Each drive wheel of a 3.1 kg robot needs an axle that carries it and brings it torque from a gearbox. Distances run from the outer face of the outer bush towards the wheel.

- Two sintered bushes, 6.02 mm bore: 0 to 6 mm and 9.6 to 15.6 mm.
- Output gear, plastic: bore 5.85 mm, from -0.15 to -9.1 mm, with a counterbore 8.4 mm across in its last 1.2 mm. The gearbox cover is at -9.6 mm.
- Wheel hub, plastic: bore 4.94 mm from 18.2 to 24.1 mm. The tyre's middle is at 15.6 mm.
- Peak torque 0.6 N m, either way. Worst wheel load 30 N.
- Gear and wheel must not slip or creep off. The gear is fitted first; the wheel goes on last, from the other side.

The yearly need is 40,000.

Order of assembly sets the form: the axle enters with its gear from one side, so it gets thinner towards the wheel. A headed, stepped pin is what cold heading makes quickly at 40,000 a year, and soft C10C steel heads well.

The main length is 5.96 mm across and runs in both bushes with 0.06 mm of play. The same diameter presses into the gear. A head 8 mm across and 1.2 mm thick sinks into the gear's counterbore and stops the gear from creeping off.

At the end of the inner bush the axle tapers to 5 mm for the hub. It is knurled under gear and hub, because a smooth press fit in plastic would relax and slip. In the hub it would press at about 13 MPa when new and 4 MPa later. With a friction of 0.2, that leaves a grip of 4 × π × 5 × 5 × 0.2 = 63 N, or 0.16 N m of the 0.6 needed.

The straight knurls are rolled after heading: 6.1 mm over the crests from -1 to -7.5 mm for the gear, and 5.15 mm from 18.5 to 23 mm for the hub. The hub's still passes through gear and bushes. Its 30 crests stand 0.075 mm proud and take 600 / 2.5 = 240 N on 30 × 0.075 × 4.5 = 10 mm², which is 24 MPa; a plastic such as ABS yields at about 40 MPa. The gear's 36 longer crests press half as hard. As the crests take the torque, the grip of 63 N is free to keep the wheel on, against some 30 N from a tyre that skids sideways.

The 5 mm end is the weakest place, as the grooves of its knurl leave a core of 4.75 mm. At 0.6 N m the core's shear stress is 16 × 600 / (π × 4.75³) = 29 MPa, and an upright wheel load adds 30 × 2.9 / 10.5 = 8 MPa of bending where the knurl begins. The tip is chamfered to lead into the hub.

The part in CadQuery (millimetres):

```python
"""Axle. z points away from the wheel, and the brief's datum lies at z = 5.3."""

import cadquery as cq

TYRE_W = 17
TRACK = 234
ARM_Y = 127.3
NOSE = -10.3
KNURLS = [(6.1, 36, 6.3, 12.8), (5.15, 30, -17.7, -13.2)]  # for gear and hub: diameter over the crests, number of grooves, both ends
GROOVE_DEPTH = 0.2  # below the crests; what the rolls press out of the grooves raises the crests


def turned(*profile):
    """The profile (r, z), revolved about z."""
    return cq.Workplane("XZ").polyline(profile).close().revolve(360, (0, 0), (0, 1))


def groove(d, z0, z1):
    """A 90 degree groove of a knurl that is d across its crests."""
    r, w = d / 2 + 0.05, GROOVE_DEPTH + 0.05
    return (
        cq.Workplane("XY", origin=(0, 0, z0))
        .polyline([(r - w, 0), (r, -w), (r, w)])
        .close()
        .extrude(z1 - z0)
    )


WHEEL_FACE = TRACK / 2 - TYRE_W / 2 - ARM_Y  # the wheel's far face, where the hub's bore ends
AXLE_PROFILE = [(0, WHEEL_FACE + 0.5), (2.1, WHEEL_FACE + 0.5), (2.5, WHEEL_FACE + 0.9), (2.5, NOSE - 0.3), (2.98, NOSE + 0.6), (2.98, 13.2), (4, 13.2), (4, 14.4), (0, 14.4)]

axle = turned(*AXLE_PROFILE)
for d, count, z0, z1 in KNURLS:
    tool = groove(d, z0, z1).val()
    grooves = (
        cq.Workplane("XY")
        .polarArray(0, 180 / count, 360, count)
        .eachpoint(lambda loc: tool.moved(loc))
    )
    axle = axle.union(turned((0, z0), (d / 2, z0), (d / 2, z1), (0, z1))).cut(grooves)

result = axle
```
